Behind the upright plate of a torch carriage, a drive unit hangs from a level support. From the plate's rear face and its middle, the 80 mm reducer's axis is 63.5 mm back and rises through the support, sliding up to 1.5 mm toward the plate. Two forks below have M8 threads at 65 mm each side, 46.5 and 75.5 mm back. The pinion pushes sideways with up to 3400 N, 54 mm under the support. Two M12 x 1 limit switches hang at 105 mm each side, 148.5 mm back, and two boxes stand on top, with M4 screws at 102 mm each side, 15.5 and 119.5 mm back. Side cheeks stand 260 mm apart, and a cover closes the space 165 mm back. Sixty are made a year.

The push, 3400 N at 54 mm, works on forks 130 mm apart as 3400 x 54 / 130 = 1.4 kN up on one and down on the other. I use a flat S235 plate, 260 x 165 x 12 mm, which is welded along the upright plate and fills the space between the cheeks. The 12 mm also gives twelve turns for the switches' M12 x 1 threads, so their height can be set by turning them. The reducer's window is 92 mm across and 98 mm deep. It leaves 6 mm at the sides and 9 mm front and back, more than the sliding needs. The forks hang on four 9 mm holes; the boxes screw into M4 threads. The outline and window are laser-cut, and the threads are made in a jig.

The part in CadQuery (millimetres):

```python
"""Carriage shelf. The origin is the middle of its underside; the upright plate's rear face lies at y = -82.5, and +y points back."""

import cadquery as cq

CLEAR = {3: 3.4, 4: 4.5, 5: 5.5, 6: 6.6, 8: 9, 10: 11, 12: 13.5, 16: 17.5}
SHAFT_Y = 65
FORK_SCREWS = (-17, 12)
SHELF_T = 12
SHELF_WINDOW = (98, 92)
BEAM_W = 560
GUIDE_H = 40
GUIDE_SEAT = 0.5
CROSS_DRIVE_Y = -255
CROSS_SENSOR = (105, -170)
BLOCK_SEAT = 1
CARRIAGE_Y = -BEAM_W / 2 + GUIDE_SEAT - GUIDE_H + BLOCK_SEAT
CARRIAGE_W = 280
HOOD_D = 165
CHEEK_T = 10
HOOD_Y = CARRIAGE_Y + HOOD_D / 2
JUNCTION_AT, DETECTOR_AT, JUNCTION_SCREWS = (102, -15), (-102, -15), [(0, -52), (0, 52)]

top = cq.Workplane("XY", origin=(0, 0, SHELF_T))
drive = cq.Workplane(
    cq.Plane(origin=(0, CROSS_DRIVE_Y - HOOD_Y, SHELF_T), xDir=(0, 1, 0), normal=(0, 0, 1))
)
window = drive.rect(*SHELF_WINDOW).extrude(-SHELF_T).edges("|Z").fillet(8)

result = (
    cq.Workplane("XY")
    .rect(CARRIAGE_W - 2 * CHEEK_T, HOOD_D)
    .extrude(SHELF_T)
    .cut(window)
    .copyWorkplane(drive)
    .pushPoints([(x, y) for x in FORK_SCREWS for y in (-SHAFT_Y, SHAFT_Y)])
    .hole(CLEAR[8])
    .copyWorkplane(top)
    .pushPoints([(x, CROSS_SENSOR[1] - HOOD_Y) for x in (-CROSS_SENSOR[0], CROSS_SENSOR[0])])
    .hole(12)
    .copyWorkplane(top)
    .pushPoints([(x + dx, y + dy) for x, y in (JUNCTION_AT, DETECTOR_AT) for dx, dy in JUNCTION_SCREWS])
    .hole(4)
)
```
